Two leads of a preamplifier, its supply and its signal, each 2.5 mm thick, must leave a rolling specimen tray along its roll axis, through the rear shaft on which it turns. That shaft is held by the tray's 8 mm end plate, whose inner face is z = 0 and which has a 12 mm bore and three M4 threads on a 24 mm circle; outward follow a plain bush of 12 mm bore from z = 13 to 25 mm and a friction disc from 26 to 30 mm, which must turn with the shaft but slide freely along it. The bush carries 70 N of the tray's weight. The disc holds back up to 8 N m; it is pinched at one spot, by a knob 21 mm from the axis, and so also pushes the shaft sideways against the bush with up to 380 N. The surroundings are a laboratory with saline about, and the yearly need is one.

The leads set the bore. Side by side they take 5 mm, so the shaft is drilled 5.5 mm right through, with both mouths chamfered to spare the insulation. Stainless steel, turned from bar, needs no plating inside that narrow bore.

A 34 × 4 mm flange with three M4 screws fixes the shaft to the end plate. The shank is 11.95 mm across to run in the bush, and ends at z = 31 mm, 1 mm beyond the disc.

The disc must slide, so it is driven by two flats 8 mm apart. They start at z = 25 mm, where the bush ends, and leave its running surface round.

The flats leave 1.25 mm of wall beside the bore. Taken as a tube of 8 mm outside and 5.5 mm inside, this section sees about 100 MPa of shear at 8 N m, and the side force of 380 N adds 28 MPa, which makes about 130 MPa. Plain stainless bar yields at about 240 MPa in tension and 140 MPa in shear, so the section holds, with little to spare. It is the part's weakest place.

The part in build123d (millimetres):

```python
"""Rear stub."""

import math
from build123d import *

CLEAR = {3: 3.4, 4: 4.5, 5: 5.5, 6: 6.6, 8: 9, 10: 11, 12: 13.5}
RUN = 0.05
LEAD_IN = 0.5
FRAME_L = 610
CHANNEL = 20
LUG_T = 14
LUG_INSET = 2
END_LUG_X = FRAME_L / 2 - CHANNEL + LUG_INSET
STUB_D = 12
STUB_FLANGE = (34, 4)
STUB_PCD = 24
STUB_BORE = 5.5  # the preamplifier's two leads pass through the rear stub
DRAG_DISC = (64, 4)
DRAG_FLATS = 8
TRAY_L = 566
HANGER_T = 8
HANGER_X = TRAY_L / 2 - HANGER_T
DOWN = (Align.CENTER, Align.CENTER, Align.MAX)


def polar(radius, angle):
    return radius * math.cos(math.radians(angle)), radius * math.sin(math.radians(angle))


def circle_of(pcd, count, first=0):
    return [polar(pcd / 2, first + 360 * k / count) for k in range(count)]


def on_top(points, z):
    return [Pos(x, y, z) for x, y in points]


def outline(points, base=0):
    """A turned outline from (diameter, height) corners; a third number chamfers that corner. Heights count from base."""
    plain, result = [Vector(p[0] / 2, p[1] - base) for p in points], []
    for k, corner in enumerate(plain):
        if len(points[k]) == 2:
            result.append(corner)
        else:
            result += [corner + (other - corner).normalized() * points[k][2] for other in (plain[k - 1], plain[(k + 1) % len(plain)])]
    return [(round(p.X, 4), round(p.Y, 4)) for p in result]


def half_section(points):
    with BuildSketch(Plane.XZ) as section:
        Polygon(*points, align=None)
    return section.sketch


def drilled(d, depth):
    Cylinder(d / 2, depth, align=DOWN, mode=Mode.SUBTRACT)


STUB_SCREWS = circle_of(STUB_PCD, 3, -90)
STUB_HEAD = [(0, -STUB_FLANGE[1]), (STUB_FLANGE[0], -STUB_FLANGE[1], LEAD_IN), (STUB_FLANGE[0], 0), (STUB_D - RUN, 0)]
DRAG_SEAT = END_LUG_X + LUG_T - HANGER_X
REAR_STUB_L, DRAG_FLAT_L = DRAG_SEAT + DRAG_DISC[1] + 1, DRAG_DISC[1] + 2
REAR_STUB_OUTLINE = outline([(STUB_BORE, -STUB_FLANGE[1], LEAD_IN), *STUB_HEAD[1:], (STUB_D - RUN, REAR_STUB_L, LEAD_IN), (STUB_BORE, REAR_STUB_L, LEAD_IN)])

with BuildPart() as stub:
    revolve(half_section(REAR_STUB_OUTLINE), Axis.Z)
    with Locations(*[(0, side * (DRAG_FLATS + STUB_D) / 2, REAR_STUB_L) for side in (-1, 1)]):
        Box(STUB_D, STUB_D, DRAG_FLAT_L, align=DOWN, mode=Mode.SUBTRACT)
    with Locations(*on_top(STUB_SCREWS, 0)):
        drilled(CLEAR[4], STUB_FLANGE[1])

result = stub.part
```
